The mains terminals of a servo drive need a door that keeps fingers out and that a fitter opens by hand, without a tool. Datum: the hinge axis, upright, 2.2 mm behind the drive's front face, at mid-height of the opening.

The opening is 146.5 mm high and ends 28.9 mm from the axis. Above and below it are hinge slots, 2.5 mm wide and 2.8 mm deep, entered from behind and closed later by another part. The door should swing 190 degrees.

Behind the front wall, at both ends of the opening, a ledge runs 10 mm deep, from 16.5 to 28.9 mm from the axis; you may hold on to its rear edge. The terminal strip's face lies 1.8 mm behind the axis, from 6.4 to 28.4 mm to the side of it. The strip is 135 mm high, at the middle of the opening, and there is 16 mm of free depth beside its ends.

It sees 55 C and must not feed a fire. Make 4000 a year.

I mould the door with its hinge and catches in one piece, in flame-retardant PC-ABS, which is tough enough for catches that bend at every opening.

The leaf is 146 x 28.6 mm and 2.2 mm thick, so its face lies flush with the front. Its hinge edge is a full-length round of 2.2 mm radius, with a 2.2 mm trunnion, 2.5 mm long, at each end.

Two arms, 8 mm wide and 1.5 mm thick at the root, reach behind the ledges. Their beads hook over the rear edges by about half a millimetre and let go over a 45 degree ramp, so a pull opens the door. Passing the ledge bends an arm 0.6 mm, a strain of 1.5 x 1.5 x 0.6 / 10.6² = 1.2 %. The pull itself is to be tested.

A rib 1.8 mm high stops on the terminal strip, so the leaf cannot be pushed in. A notch takes a fingernail.

The model, in build123d:

```python
"""Terminal door."""

import math
from build123d import *

WIDTH = 88
SIDE = WIDTH / 2
STRIP_Y = (4, 33)
DOOR_X, DOOR_Z = -12.5, (41.5, 188)
CATCH_X, CATCH_T, CATCH_TAPER, CATCH_BEAD, KEEPER_H = (17.5, 25.5), 1.5, 3, 0.75, 10  # the door's two catches, from its hinge
KNUCKLE = 2.2
TRUNNION = 2.2
DOOR_AXIS = -SIDE + 2.6


def slope(length, degrees):
    return length * math.tan(math.radians(degrees))


def span(x, y, z):
    """A block between three pairs of coordinates."""
    (x0, x1), (y0, y1), (z0, z1) = sorted(x), sorted(y), sorted(z)
    return Solid.make_box(x1 - x0, y1 - y0, z1 - z0, Plane((x0, y0, z0)))


def drafted(x, y, z, degrees):
    """The same block at its first y, and narrower by a draft toward its second."""
    (x0, x1), (z0, z1) = sorted(x), sorted(z)
    ends = zip(y, (0, slope(abs(y[1] - y[0]), degrees)))
    return Solid.make_loft([Wire.make_polygon([(x0 + less, at, z0 + less), (x1 - less, at, z0 + less), (x1 - less, at, z1 - less), (x0 + less, at, z1 - less)]) for at, less in ends], ruled=True)


def about(middle, size):
    return middle - size / 2, middle + size / 2


def leaf(wide, long, ends):
    """A hinged panel about the z axis: it runs toward +x, its face looks toward -y."""
    with BuildPart() as part:
        Cylinder(KNUCKLE, long)
        add(span((0, wide), (-KNUCKLE, 0), about(0, long)))
        for way, out in zip((-1, 1), ends):
            with Locations((0, 0, way * (long + out) / 2)):
                Cylinder(TRUNNION / 2, out)
    return part.part


DOOR_W, DOOR_L = DOOR_X - DOOR_AXIS - 0.3, DOOR_Z[1] - DOOR_Z[0] - 0.5

end, foot = DOOR_L / 2, KEEPER_H - 0.15
crest, tip = end + 0.1 + CATCH_BEAD, foot + CATCH_BEAD + 1.8
with BuildPart() as catch:  # the upper one: its bead drops behind the keeper, and lets go over a 45 degree ramp
    with BuildSketch(Plane.YZ):
        Polygon((0, end - CATCH_T), (tip, end - 1), (tip, end - 0.1), (foot + CATCH_BEAD + 0.4, crest), (foot + CATCH_BEAD, crest), (foot, end + 0.1), (0, end), align=None)
    extrude(amount=DOOR_W)
    add(drafted(CATCH_X, (0, tip), (0, DOOR_L), CATCH_TAPER), mode=Mode.INTERSECT)
with BuildPart() as door:
    add(leaf(DOOR_W, DOOR_L, (2.5, 2.5)))
    add(span((DOOR_W - 4.2, DOOR_W - 3), (0, STRIP_Y[0] - KNUCKLE), about(0, DOOR_L - 8)))  # rib that stops on the terminal strip
    add(catch.part)
    mirror(catch.part, Plane.XY)
    add(span(about(DOOR_W, 2.4), (-KNUCKLE, 0), about(0, 12)), mode=Mode.SUBTRACT)  # notch for a fingernail

result = door.part
```
